We need the swinging finger of an air gripper, 6,000 a year. Two work face to face, and one shape should serve both sides. Datum: pivot centre, x outward, y toward the tip, at mid-thickness.

It turns on a 2.97 mm shaft in a slot 8 mm wide, from 15° out to 5° in. A 7.42 mm rod on the line x = -8 carries a cross roller, 3.97 in diameter and 4.3 long, which drives both fingers at once inside a 4.4 mm slot in the rod. The slot's floor lies 5.5 mm behind the roller's centre. At the heel, a roller 5.2 × 3.6 turns on a 3 mm dowel at (4.3, -3.9); a flat pusher meets it from behind.

The user's jaw sits on the face at x = -3.5, with M3 screws at y 18.6 and 11.6; the tip is 4 mm beyond the outer one. Worst loads are 73 N at the cross roller and 55 N at the heel. Dry, indoors, greased once.

Both fingers must reach the same roller, so each gets a thin arm on its own side of the middle. The arm is 2 mm thick and starts 0.08 from mid-thickness. Turn a second finger over and the arms pass with 0.16 mm between them, 4.16 in all in the 4.4 slot.

Cutting that arm from bar would waste most of the block, so the finger is investment cast in 420. Sides, arm, fork and gripping face are milled, and the piece is hardened to 45 HRC and ground.

The fork is 4 mm wide, and its straight flanks start 7.3 mm from the pivot, because the roller moves between 8.0 and 8.3. Near the fork's root a prong is 2 × 2.1 mm: 73 N × 2 mm / 1.47 mm³ is about 100 MPa, which is low for this steel.

The heel flares to 6.6 mm and holds the dowel in two ears. The pocket between them is 4 mm wide and clears the roller's rim by 0.4. At 7.95 thick, the finger is guided by the slot's walls.

CAD program (CadQuery, mm):

```python
"""Finger."""

import math
import cadquery as cq

M3 = (3, 0.5, 2.5)
BREAK = 0.2  # broken edges
LEAD = 0.3  # lead-in chamfers for assembly
SLIDING = 0.05  # play of the finger in the slot
SLOT_W = 8
PIVOT_D = 3
FINGER_L, FINGER_W, FINGER_T, FINGER_CHAMFER = 22.6, 7, SLOT_W - SLIDING, 0.5
FINGER_ROOT, HUB_R, HUB_WAIST, HUB_BLEND = 5.5, 2.6, 2.5, 4  # behind its root the finger narrows, to clear the rod
JAW_HOLE_FROM_TIP, JAW_HOLE_PITCH = 4, 7  # M3 for the user's jaws
ARM_L, ARM_W, ARM_T, ARM_GAP, ARM_FILLET = 11.5, 7.6, 2, 0.08, 1.6
ARM_NOSE_L, ARM_NOSE_W = 2.3, 1.1
FORK_W, FORK_LEAD = 4, 0.3
FORK_ROOT = 7.3
HEEL_OUT, HEEL_SHOULDER, HEEL_FLARE, HEEL_FILLET = 6.6, 1.7, 4, 1
HEEL_X, HEEL_Y = 4.3, -3.9  # centre of the heel roller
CLEVIS_W, CLEVIS_R = 4, 3  # room for the heel roller
HEEL_PIN_SEAT = 3
JAW_HOLES = [FINGER_L - JAW_HOLE_FROM_TIP - k * JAW_HOLE_PITCH for k in range(2)]


def finger_body():
    """Shank, hub and heel."""
    half, ear_r = FINGER_W / 2, HEEL_OUT - HEEL_X
    slant = math.atan2(HEEL_Y, HEEL_X) - math.acos((HUB_R - ear_r) / math.hypot(HEEL_X, HEEL_Y))
    back = cq.Vector(math.cos(slant), math.sin(slant))  # square to the heel's rear face
    ear = cq.Vector(HEEL_X, HEEL_Y) + back * ear_r
    hub = back * HUB_R
    return (
        cq.Workplane("XY", origin=(0, 0, -FINGER_T / 2))
        .moveTo(-HUB_R, 0)
        .lineTo(-HUB_R, HUB_WAIST)
        .lineTo(-half, FINGER_ROOT)
        .lineTo(-half, FINGER_L)
        .lineTo(half, FINGER_L)
        .lineTo(half, HEEL_FLARE)
        .lineTo(HEEL_OUT, HEEL_SHOULDER)
        .lineTo(HEEL_OUT, HEEL_Y)
        .tangentArcPoint((ear.x, ear.y), relative=False)
        .lineTo(hub.x, hub.y)
        .tangentArcPoint((-HUB_R, 0), relative=False)
        .close()
        .extrude(FINGER_T)
        .edges("|Z and >Y")
        .chamfer(FINGER_CHAMFER)
        .edges("|Z")
        .edges(cq.selectors.BoxSelector((0, 0, -FINGER_T), (HEEL_OUT + 1, FINGER_ROOT, FINGER_T)))
        .fillet(HEEL_FILLET)
        .edges("|Z")
        .edges(cq.selectors.NearestToPointSelector((-HUB_R, HUB_WAIST, 0)))
        .fillet(HUB_BLEND)
        .faces("|Z")
        .edges()
        .chamfer(FINGER_CHAMFER)
    )


def forked_arm():
    """The forked inner arm."""
    half, edge = FINGER_W / 2, ARM_W / 2
    return (
        cq.Workplane("XY", origin=(0, 0, -ARM_GAP - ARM_T))  # off the middle, to pass its twin
        .polyline([(half, -edge), (0, FINGER_ROOT), (-half, FINGER_ROOT), (-half, edge), (ARM_NOSE_L - ARM_L, edge),
                   (-ARM_L, edge - ARM_NOSE_W), (-ARM_L, -edge)])
        .close()
        .extrude(ARM_T)
        .edges("|Z")
        .edges(cq.selectors.NearestToPointSelector((-half, edge, -ARM_GAP - ARM_T / 2)))
        .fillet(ARM_FILLET)
        .pushPoints([(-(FORK_ROOT + ARM_L) / 2, 0)])
        .slot2D(ARM_L - FORK_ROOT + FORK_W, FORK_W)
        .cutThruAll()
        .edges("|Z and <X")
        .fillet(FORK_LEAD)
    )


def clevis_pocket(reach=FINGER_W):
    """The pocket for the heel roller, open to the rear and to the outside."""
    return (
        cq.Workplane("XY", origin=(0, 0, -CLEVIS_W / 2))
        .moveTo(HEEL_X - CLEVIS_R + reach / 2, HEEL_Y + CLEVIS_R - FINGER_W / 2)
        .rect(reach, FINGER_W)
        .extrude(CLEVIS_W)
        .edges("|Z and <X and >Y")
        .fillet(CLEVIS_R)
    )


finger = finger_body().union(forked_arm()).cut(clevis_pocket())
for side in (1, -1):
    cheek = cq.Plane(origin=(0, 0, side * FINGER_T / 2), xDir=(1, 0, 0), normal=(0, 0, side))
    flank = cq.Plane(origin=(side * FINGER_W / 2, 0, 0), xDir=(0, 1, 0), normal=(side, 0, 0))
    finger = (
        finger.copyWorkplane(cq.Workplane(cheek))
        .pushPoints([(0, 0)])
        .cskHole(PIVOT_D, PIVOT_D + 2 * LEAD, 90, FINGER_T)
        .pushPoints([(HEEL_X, side * HEEL_Y)])
        .cskHole(HEEL_PIN_SEAT, HEEL_PIN_SEAT + 2 * BREAK, 90, FINGER_T)
        .copyWorkplane(cq.Workplane(flank))
        .pushPoints([(y, 0) for y in JAW_HOLES])
        .cskHole(M3[0], M3[0] + BREAK, 90, FINGER_W)
    )

result = finger
```
